A small motor inside a robot's arm has a lead screw for a shaft and pushes the sliding beam in and out. I need the plate that holds it.

Taking the motor's axis as origin: the motor is a NEMA 11, 28.2 mm square, with a 22 mm pilot 2 mm high and M2.5 threads on a 23 mm square. It lies between two cheeks, whose front faces are level with its own and have M3 threads at ±17.8 mm across, 11 and 23.5 mm up. The sliding beam passes 16.4 mm below the axis. The cover's inside is 26.8 mm above and 21.3 mm to each side. Two flat cables, 10 mm wide, run forward over the motor, about 19 mm up.

The screw pushes or pulls with up to 44 N. The fitter must be able to shift the motor 0.2 mm to line it up with the nut. 150 a year.

The cheeks offer threads only above the motor's axis, so the plate is T-shaped: a body 30.2 mm wide around the motor, and ears 41.8 mm wide across the cheeks. It ends 15.1 mm below the axis, 1.3 mm clear of the moving beam, and 0.3 mm under the cover.

A notch 20 mm wide, cut from the top edge down to 14.1 mm above the axis, passes the cables between the ears.

A 22.1 mm bore centres the motor by its pilot. The ear holes are 3.4 mm for M3 screws, which gives the 0.2 mm of shift, so no slots or dowels are needed.

It is milled from 6061-T6 flat bar 4.76 mm thick. With 44 N acting 11 mm below the first screws, bending is 0.5 N m, and the stress in the narrow strips beside the bore stays below 16 MPa.

The model, in build123d:

```python
"""Reach motor plate."""

from build123d import *

UP = (0, 0, 1)
CLEARANCE = {1.6: 1.8, 2: 2.4, 2.5: 2.9, 3: 3.4, 4: 4.5, 5: 5.5, 6: 6.6}
LEAD_IN = 0.4


def square_of(side, z=0, x=0, y=0):
    return [(x + i * side / 2, y + j * side / 2, z) for i in (-1, 1) for j in (-1, 1)]


ARM_SKIN = 1.21
NEMA11 = dict(side=28.2, holes=23, thread=2.5, pilot=22, pilot_h=2, shaft=5)  # NEMA 11 face
SLEEVE_W = 45
SLEEVE_H = 86
HOOD_PLAY = 0.4  # for the weld and the powder coat
REACH_Z = 58
BEAM_W = SLEEVE_W - 2 * ARM_SKIN - HOOD_PLAY
ROOT_L = 51
ROOT_TOP = SLEEVE_H - ARM_SKIN
POCKET_W = 29
CHEEK_X = (BEAM_W + POCKET_W) / 4
EAR_SCREWS = (69, 81.5)
REACH_PLATE_T = 4.76


def facing(point, way):
    return Location(Plane(origin=point, z_dir=way))


def boss(points, way, d, length, mode=Mode.ADD):
    with Locations(*[facing(p, way) for p in points]):
        Cylinder(d / 2, length, align=(Align.CENTER, Align.CENTER, Align.MIN), mode=mode)


def drill(points, way, d, depth):
    boss(points, way, d, depth, Mode.SUBTRACT)


def cone(points, way, d, depth):
    with Locations(*[facing(p, way) for p in points]):
        Cone(d / 2, d / 2 - depth, depth, align=(Align.CENTER, Align.CENTER, Align.MIN), mode=Mode.SUBTRACT)


def seat(point, way, d, depth):
    """A bore with a lead-in."""
    drill([point], way, d, depth)
    cone([point], way, d + 2 * LEAD_IN, LEAD_IN)


EAR_HOLES = [(s * CHEEK_X, -ROOT_L, z) for s in (-1, 1) for z in EAR_SCREWS]

ear, top, side = EAR_SCREWS[0] - 3.5 - REACH_Z, ROOT_TOP - 0.3 - REACH_Z, NEMA11["side"] / 2 + 1
with BuildPart() as plate:
    with BuildSketch() as outline:
        Polygon((-side, -side), (side, -side), (side, ear), (BEAM_W / 2 - 0.2, ear), (BEAM_W / 2 - 0.2, top), (0.2 - BEAM_W / 2, top), (0.2 - BEAM_W / 2, ear), (-side, ear), align=None)
        fillet(outline.vertices(), 1.7)
        with Locations((0, top)):
            RectangleRounded(20, 2 * (top - side + 1), 2, mode=Mode.SUBTRACT)  # cable way
    extrude(amount=REACH_PLATE_T)
    seat((0, 0, 0), UP, NEMA11["pilot"] + 0.1, REACH_PLATE_T)
    drill(square_of(NEMA11["holes"]), UP, CLEARANCE[2.5], REACH_PLATE_T)
    drill([(x, z - REACH_Z, 0) for x, _, z in EAR_HOLES], UP, CLEARANCE[3], REACH_PLATE_T)

result = plate.part
```
